An insulator is needed for the front end of a small motor's stator. It keeps eight coils off the iron where they turn from one slot to the next. Measured from the stator's end face and axis:

- The bore is 17.14 mm. Eight poles are 2.2 mm wide, and their coils lie between 9.6 and 11.65 mm from the axis.
- Paper liners 0.15 mm thick line the slots and stand 1.2 mm out of the face.
- Each coil has 20 turns of wire 0.28 mm over its enamel and builds up 1.3 mm. Linking wires run round on top of the coils.
- The end cap leaves an octagonal pocket 25.2 mm across flats at its narrowest and 3.8 mm deep, with a 17.3 mm boss in its middle.
- The wire is wound in place under tension, then varnished and baked.
- 5,000 a year.

Eight arms, eight lips and a surrounding wall in one piece call for injection moulding. PA6-GF30 insulates and stays stiff under the wire's pull.

Each arm is as wide as its pole, 2.2 mm, so the liners' cuffs stand beside it and the coil meets no bare iron. It is 1.5 mm high with a 0.3 mm round on top. The round begins just where the 1.2 mm cuffs end. The paper stands 0.15 mm proud of the arm's sides there, so the innermost turns bend partly over the plastic and partly over the paper's edge. The arm backs the paper right up to that edge, and the iron lies 1.2 mm further down.

Lips 5.6 mm wide keep the turns from sliding into the bore. Their inner faces lie 8.8 mm from the axis, 0.15 mm clear of the cap's boss. The outer wall is 0.8 mm thick. Wall and lips are 3.4 mm high: the coils reach 1.5 + 1.3 = 2.8 mm, the links lie above them, and 0.4 mm stays free to the pocket's floor.

The mould parts on the flat face that lies on the stator, and lips and wall have 0.5° of draft from there.

The model, in build123d:

```python
"""Front former."""

import math
from build123d import *

POLES = 8
SHOE_BACK = 9.6
YOKE = 11.65
POLE_W = 2.2
SLOT_R = 0.3
HALF_POLE = 180 / POLES
LINER_CUFF = 1.2
FORMER_WALL = 0.8
FORMER_HIGH = 3.4
ARM_R = 0.3
ARM_HIGH = LINER_CUFF + ARM_R
LIP_W, LIP_T, POST_D, POST_R, PEG_D, PEG_LONG = 5.6, 0.8, 1.4, 11.7, 1, 1.2
FORMER_OUT, OCTAGON_R = YOKE + FORMER_WALL, 3.2
BOARD_LIFT = 4.9
PEG_ANGLES, REST_ANGLES = (HALF_POLE, 180 - HALF_POLE), (90 - HALF_POLE, 90 + HALF_POLE)
BASE = (Align.CENTER, Align.CENTER, Align.MIN)


def polar(r, angle):
    return r * math.cos(math.radians(angle)), r * math.sin(math.radians(angle))


def lean(depth, angle):
    """How far a face with this draft moves over the depth."""
    return depth * math.tan(math.radians(angle))


def drafted(first, z0, second, z1):
    """A straight-walled solid between two outlines."""
    with BuildPart() as part:
        loft([Plane.XY.offset(z0) * first, Plane.XY.offset(z1) * second], ruled=True)
    return part.part


def octagon(flat, diagonal, r):
    with BuildSketch() as sketch:
        Rectangle(2 * flat, 2 * flat)
        Rectangle(2 * diagonal, 2 * diagonal, rotation=45, mode=Mode.INTERSECT)
        fillet(sketch.vertices(), r)
    return sketch.sketch


def post_outline(angle):
    """Not used here: a post for the circuit board that only the former at the stator's rear end carries."""
    with BuildSketch() as sketch:
        with Locations(Location(polar(POST_R + POST_D / 4, angle), angle)):
            SlotOverall(1.5 * POST_D, POST_D)
    return sketch.sketch


board_posts = False

slope = lean(FORMER_HIGH, 0.5)
with BuildPart() as arm:
    with BuildSketch(Plane.YZ.offset(SHOE_BACK - LIP_T / 2)) as section:
        Rectangle(POLE_W, ARM_HIGH, align=(Align.CENTER, Align.MIN))
        fillet(section.vertices().group_by(Axis.Y)[-1], ARM_R)
    extrude(amount=YOKE - SHOE_BACK + LIP_T)
    with BuildSketch():
        with Locations((SHOE_BACK - LIP_T / 2, 0)):
            RectangleRounded(LIP_T, LIP_W, 0.3)
    extrude(amount=FORMER_HIGH, taper=0.5)
with BuildPart() as former:
    add(drafted(octagon(FORMER_OUT, FORMER_OUT, OCTAGON_R), 0, octagon(FORMER_OUT - slope, FORMER_OUT - slope, OCTAGON_R), FORMER_HIGH))
    add(drafted(octagon(YOKE, YOKE, SLOT_R), 0, octagon(YOKE + slope, YOKE + slope, SLOT_R), FORMER_HIGH), mode=Mode.SUBTRACT)
    with PolarLocations(0, POLES):
        add(arm.part)
    for angle in (*PEG_ANGLES, *REST_ANGLES) if board_posts else ():
        extrude(Plane.XY.offset(ARM_HIGH) * post_outline(angle), amount=BOARD_LIFT - ARM_HIGH, taper=0.5)
        if angle in PEG_ANGLES:
            with Locations((*polar(POST_R, angle), BOARD_LIFT)):
                Cylinder(PEG_D / 2, PEG_LONG, align=BASE)

result = former.part
```
